On a 20 mm hardened rod, each length stop consists of a flag that is flipped in and out by hand and a collar that remembers the set length; this is the collar. The flag is 4 mm thick and 14 mm wide, has one corner rounded to 7 mm about its 5 mm hinge screw, and lies against the collar's side. It swings through at least 90°, or 128° on one collar in four, and must come to rest on the rod itself at both ends. A bar pushes the flag against the collar with 100 N, parallel to the rod and 31 mm to the side of its axis; on that fourth collar the bar runs 80 mm from the axis, 59 mm towards the hinge and 54 mm to the side. The collar must move to any place along the rod with a hex key. The yearly need is 160, for a dry workshop.

The hinge's distance decides whether the flag works. Rod radius, half the flag's width and 0.2 mm of play give 10 + 7 + 0.2 = 17.2 mm. The rounded corner then just passes the rod, and the flag's straight edges land on it. The tightened set screw draws the hinge nearer by half the bore's play, so 0.1 mm is left at the corner. Each edge lands about 6° late, and the flag swings through 102° in all, or 140°.

The rest is a flat plate, its outline laser-cut from 8 mm S235, and blackened. In such plate a laser strays by 0.1 to 0.2 mm, as much as the play. So the bore is cut small and then bored to 20.2 mm, to slide freely on the rod, and the hinge hole is drilled in the same clamping, 17.2 to 17.3 mm from the bore's axis. Around it the plate is 32 mm wide, and it tapers to about 20 mm at the hinge, so that most of the flag stands clear.

The hinge hole is tapped M5 right through, so a nut behind can lock the screw while the flag stays free to turn. An M5 set screw enters from the top, opposite the hinge, where the wall is 5.9 mm thick. It leaves 1.5 mm of plate on either side. Tightened to 4 N·m, it presses with about 4 kN. With a friction of 0.1 on both sides of the rod that holds 800 N, against the bar's 100 N. Acting at the middle of the 8 mm plate, it resists tipping towards the hinge with 4 kN · 4 mm = 16 N·m, against 100 N · 59 mm = 5.9 N·m at worst. To the side, the bar twists the collar about the screw's own axis with 100 N · 31 mm = 3.1 N·m, or 5.4 N·m on the fourth, and there friction gives only about 1 N·m. So the collar turns until the bore's edges catch on the rod, by at most 0.2 mm in 8 mm, and the flag gives way by up to 0.8 mm, or 1.4 mm on the fourth. The bar always pushes the same way, so it stops at the same place each time, but a new length must be measured with the bar pushed against the flag.

The model, in CadQuery:

```python
"""Flag collar. About its rod; it keeps the length that is set, however its flag is turned."""

import cadquery as cq

BIG_ROD_D = 20
COLLAR_T = 8
COLLAR_D = 32
FLAG_W = 14
FLAG_PLAY = 0.2
FLAG_PIVOT = (BIG_ROD_D + FLAG_W) / 2 + FLAG_PLAY

r, low = COLLAR_D / 2, -FLAG_PIVOT - 8

collar = (
    cq.Workplane("YZ")
    .moveTo(r, 0)
    .threePointArc((0, r), (-r, 0))
    .lineTo(-r, -6)
    .lineTo(-6, low)
    .lineTo(6, low)
    .lineTo(r, -6)
    .close()
    .extrude(COLLAR_T)
)
collar = collar.edges("|X").filter(lambda e: -7 < e.Center().z < -5).fillet(10)
collar = collar.edges("|X and <Z").fillet(6)

collar = (
    collar.faces(">X")
    .workplane(origin=(0, 0, 0))
    .hole(BIG_ROD_D + 0.2)
    .moveTo(0, -FLAG_PIVOT)
    .hole(5)
)
collar = collar.cut(
    cq.Workplane("XY", origin=(COLLAR_T / 2, 0, 0)).circle(5 / 2).extrude(COLLAR_D)  # M5
)

result = collar
```
